The lower shell of an oil-filled sonar head stands on a post and holds the oil, its balancing piston and the cable entry. The oil is kept at sea pressure.

Datum: the base; heights in mm.
- Post: 15.94 diameter, 13 long, with a dimple to port at 5.5 for an M5 x 10 set screw.
- Piston: 44.5 diameter, 10 thick, O-ring at mid-height for a 45 bore. Its underside travels from 14 to 23 and needs sea water below it.
- Scanner, pushed in from above: 49.92 diameter from 54.3, O-ring at 57.5 for a 50 bore; 55.92 diameter from 61.3; a 67 collar rests at 68. Dimples for M3 set screws at 64.5: forward, port and aft.
- Cable fitting, aft: M10 x 1.5, stem 7, head 20, face O-ring.
- Fill screw, port: M6 x 12 with an 11 mm sealing washer; its tip stops the piston at 33.
- A cover with a 64 hole surrounds the body up to 25, except to port, where it drops below the base and leaves the set screw open to its key.
- 50 a year.

With oil and sea at one pressure the wall need not resist depth. What counts is a row of coaxial bores, so the body is turned from 6061-T6 and anodised.

Outside it is 63 mm, which passes the cover's hole. From the base up come a 14 mm floor with the 16 mm post hole, the 45 mm piston bore, then 47, 50 and 56 mm steps for the scanner, ending at 68. Ramps lead both O-rings into their seats.

The cable port sits at 38 and the fill screw at 36, so their heads clear the cover. The fill screw's underside at 33 stops the piston. At that stop the piston's ring is at 28, and its bore runs to 30, so the ring never meets the port's edge.

Both have a spot-faced flat. The port's flat leaves 6 mm of wall, four turns of M10 thread. A 3 mm hole in the floor lets the sea under the piston. Three M3 threads, unevenly spaced, key the scanner one way.

The part in CadQuery (millimetres):

```python
"""Sonar body. Its base, the datum for heights, lies at z = 232; x points forward and y to port."""

import math
import cadquery as cq

CLEAR = {2: 2.4, 2.5: 2.9, 3: 3.4, 4: 4.5, 5: 5.5, 6: 6.6}  # ISO 273 medium
ENTRY_THREAD = 10
BIG_HEAD_D = 20
polar = lambda r, angle: (r * math.cos(math.radians(angle)), r * math.sin(math.radians(angle)))
SONAR_D, SONAR_BASE, SONAR_FLOOR, SONAR_BORE = 63, 232, 246, 47
BAND_Z = (300, 308)
SONAR_SEAL_D = 56
PLUG_STEP = 293
PLUG_SEAL_D = 50
PLUG_END = 286
SONAR_KEYS = (0, 90, 180)
SONAR_KEY_Z = 296.5
SONAR_KEY_L = 5
FILL_Z = 268
FILL_FLAT = 30.5
FILL_D = 12
PORT_Z, PORT_FLAT, PORT_D = 270, 29.5, BIG_HEAD_D + 1
POST_SPIGOT = 16
LOCK_SCREW_Z = 237.5
LOCK_SCREW_WELL = 18
PISTON_BORE = 45
BREATHER = (-18, 3)


def facing(at, way):
    """A workplane at a point, whose normal points that way."""
    return cq.Workplane(cq.Plane(origin=at, normal=way))


def sonar_body_section():
    """The half section through (radius, z), with its chamfers."""
    outer, mouth, seal = SONAR_D / 2, SONAR_SEAL_D / 2, PLUG_SEAL_D / 2
    top = BAND_Z[0]
    lead_in = PORT_Z - ENTRY_THREAD / 2 - 0.5  # below the port, whose edge the piston's ring must clear
    return [
        (POST_SPIGOT / 2, SONAR_BASE),
        (outer - 1, SONAR_BASE),
        (outer, SONAR_BASE + 1),
        (outer, top - 0.3),
        (outer - 0.3, top),
        (mouth + 0.4, top),
        (mouth, top - 0.4),
        (mouth, PLUG_STEP),
        (seal + 0.6, PLUG_STEP),
        (seal, PLUG_STEP - 1.5),
        (seal, PLUG_END),
        (SONAR_BORE / 2, PLUG_END),
        (SONAR_BORE / 2, lead_in),
        (PISTON_BORE / 2, lead_in - 2.5),
        (PISTON_BORE / 2, SONAR_FLOOR),
        (POST_SPIGOT / 2, SONAR_FLOOR),
    ]


body = cq.Workplane("XZ").polyline(sonar_body_section()).close().revolve(360, (0, 0, 0), (0, 1, 0))

for angle in SONAR_KEYS:
    key = facing((*polar(SONAR_D / 2, angle), SONAR_KEY_Z), (*polar(1, angle), 0))
    body = body.cut(key.circle(3 / 2).extrude(-SONAR_KEY_L))  # M3

fill = facing((0, FILL_FLAT, FILL_Z), (0, 1, 0))
body = body.cut(fill.circle(FILL_D / 2).extrude(5, combine=False))
body = body.cut(fill.circle(6 / 2).extrude(-10, combine=False))  # M6

# lets the sea under the piston
breather = cq.Workplane("XY", origin=(BREATHER[0], 0, SONAR_BASE))
body = body.cut(breather.circle(BREATHER[1] / 2).extrude(SONAR_FLOOR - SONAR_BASE))

lock_screw = facing((0, LOCK_SCREW_WELL, LOCK_SCREW_Z), (0, 1, 0))
body = body.cut(lock_screw.circle(CLEAR[5] / 2).extrude(SONAR_D / 2, combine=False))
body = body.cut(lock_screw.circle(5 / 2).extrude(-LOCK_SCREW_WELL, combine=False))  # M5

port = facing((-PORT_FLAT, 0, PORT_Z), (-1, 0, 0))
body = body.cut(port.circle(PORT_D / 2).extrude(5, combine=False))
body = body.cut(port.circle(ENTRY_THREAD / 2).extrude(-10, combine=False))  # M10 x 1.5

result = body
```
